In a mobile robot, a plate is raised by four screws with bronze nuts. This part links one nut to the plate above it.

Datum: the top of the nut's flange, on the screw's axis.
- Nut: flange 58 mm across, below the datum; body 36 mm in diameter, 34 mm up. Six 6.6 mm holes at 23.5 mm radius, at 45, 90, 135, 225, 270 and 315 degrees.
- Plate: underside 83 mm up, 15 mm thick, with a 36 mm bore on the axis. At 25 mm radius it has four 5.8 mm screw holes, at 45, 135, 225 and 315 degrees, and a 6.8 mm dowel hole at 0 degrees.
- The 20 mm screw reaches 96 mm up when the lift is down.
- The nut must be free to settle 0.4 mm to any side, and is then fixed from above.
- Load: 4 kN down or up, 6.5 N m of twist.
- A similar post stands with its surface 55 mm from the axis.
- The two nearest things stand 33 mm from the axis: at one of the four screws the side of a motor, and at another the tip of an inductive limit switch, which senses this part from up to 6 mm away.
- 1,200 a year.

The screw passes right through, so the part is a tube: aluminium, 60 mm outside, which just covers the nut's flange. It passes the motor and the switch at 33 - 30 = 3 mm, so it clears both and stays within the switch's range.

The lower bore is 36 mm wide and 36 mm deep for the nut's body. Above it, 30 mm clears the screw. The tube stands on the flange, so the lifted weight presses the joint together and the six M6 screws work only when the nut pulls down. The thinnest wall, less its threads, sees about 2.5 MPa at 4 kN.

On top, a spigot of 35.2 mm in the plate's 36 mm bore gives the 0.4 mm of float. The plate's wide holes leave the screws and the dowel the same play. Four M5 threads, 13 mm deep, take the screws from above. Their grip carries the twist. Should it slip, a 6 mm dowel at 25 mm radius stops the turn with 6.5 / 0.025 = 260 N.

The model, in CadQuery:

```python
"""Nut carrier."""

import math
import cadquery as cq

PITCH = {3: 0.5, 4: 0.7, 5: 0.8, 6: 1, 8: 1.25}
CORE = {3: 2.5, 4: 3.3, 5: 4.2, 6: 5, 8: 6.8}
DOWEL_D = 6
DOWEL_DEPTH = 10
PRESS = 0.02


def polar(r, angle):
    return r * math.cos(math.radians(angle)), r * math.sin(math.radians(angle))


def ring_of(d, count, start=0):
    return [polar(d / 2, start + 360 * k / count) for k in range(count)]


NUT_D, NUT_FLANGE, NUT_L, NUT_SCREWS = 36, 10, 44, [polar(23.5, a) for a in (45, 90, 135, 225, 270, 315)]  # flange to DIN 69051
PLATE_Z = 209
CARRIER_D = 60
CARRIER_Z = 126
CARRIER_PILOT = 36
CARRIER_SCREWS = ring_of(50, 4, 45)
CARRIER_L, CARRIER_DOWEL, FLOAT = PLATE_Z - CARRIER_Z, (25, 0), 0.4


def revolved(section):
    """A half section of (radius, z) corners, revolved about Z."""
    return cq.Workplane("XZ").polyline(section).close().revolve(360, (0, 0, 0), (0, 1, 0))


def tapped(size, depth):
    """What a blind tapped hole takes away, from z = 0 down."""
    floor = depth + 3 * PITCH[size]
    return revolved([(0, 0), (0, -floor - 0.3 * CORE[size]), (CORE[size] / 2, -floor), (CORE[size] / 2, -depth), (size / 2, -depth), (size / 2, 0)])


def carrier_section(seat, depth, play, bore):
    """A tube under the lift plate, with a pilot on top and a seat in its lower end; bore lists the corners between them."""
    r, pilot, top = CARRIER_D / 2, (CARRIER_PILOT - play) / 2, CARRIER_L + 4
    return [
        (seat / 2 + 0.6, 0), (r - 0.5, 0), (r, 0.5), (r, CARRIER_L - 0.5), (r - 0.5, CARRIER_L), (pilot, CARRIER_L), (pilot, top - 0.5), (pilot - 0.5, top),
        (bore[0][0] + 0.3, top), (bore[0][0], top - 0.3), *bore, (seat / 2, depth), (seat / 2, 0.6),
    ]


NUT_SEAT = NUT_L - NUT_FLANGE + 2
NUT_CARRIER_SECTION = carrier_section(NUT_D, NUT_SEAT, 2 * FLOAT, [(15, NUT_SEAT)])
CARRIER_TAP = 13
NUT_TAP = 12

carrier_tap = tapped(5, CARRIER_TAP).val()
nut_tap = tapped(6, NUT_TAP).rotate((0, 0, 0), (1, 0, 0), 180).val()

top_face = cq.Workplane("XY", origin=(0, 0, CARRIER_L))
carrier_taps = top_face.pushPoints(CARRIER_SCREWS).eachpoint(lambda loc: carrier_tap.moved(loc), True)
nut_taps = cq.Workplane("XY").pushPoints(NUT_SCREWS).eachpoint(lambda loc: nut_tap.moved(loc), True)
dowel_hole = top_face.center(*CARRIER_DOWEL).circle((DOWEL_D - PRESS) / 2).extrude(-(DOWEL_DEPTH + 1))

result = revolved(NUT_CARRIER_SECTION).cut(carrier_taps).cut(nut_taps).cut(dowel_hole)
```
